- Keeps a robot's battery pack from rattling in its well.
- Datum: centre of the pack's top face; y along the pack.
- The pack is 69 mm long and 37 mm wide. Its long edges are rounded by 9.2 mm, so the flat on top is 18.6 mm wide.
- The well's roof is 1.5 mm above the pack.
- A plug comes through the roof from y = 24 to 32 mm and must stay clear.
- The pack is pushed in from below and held by a screwed hatch; it weighs 205 g.
- The piece stays in the well when the pack is changed.
- 150,000 a year, indoors.

The gap of 1.5 mm varies with the pack's sleeve and the mouldings, so a soft filler suits it better than a hard rib. A 2 mm foam sheet is squeezed by 0.5 mm, a quarter of its thickness. That holds the pack against the hatch without making it hard to close.

The strip is 18 mm wide, just inside the pack's flat top; anything wider would hang over the rounded edges, where the squeeze fades to nothing within 3 mm. It runs from y −30 to 18 mm. That supports most of the pack's length and stops 6 mm short of the plug.

The piece is glued to the roof, so it stays behind when the pack comes out. A plain rectangle with 1 mm corners is cut from sheet on a steel-rule die.

The model, in CadQuery:

```python
"""Battery foam."""

import cadquery as cq

result = (
    cq.Workplane("XY")
    .center(0, -6)
    .rect(18, 48)
    .extrude(2)
    .edges("|Z")
    .fillet(1)
)
```
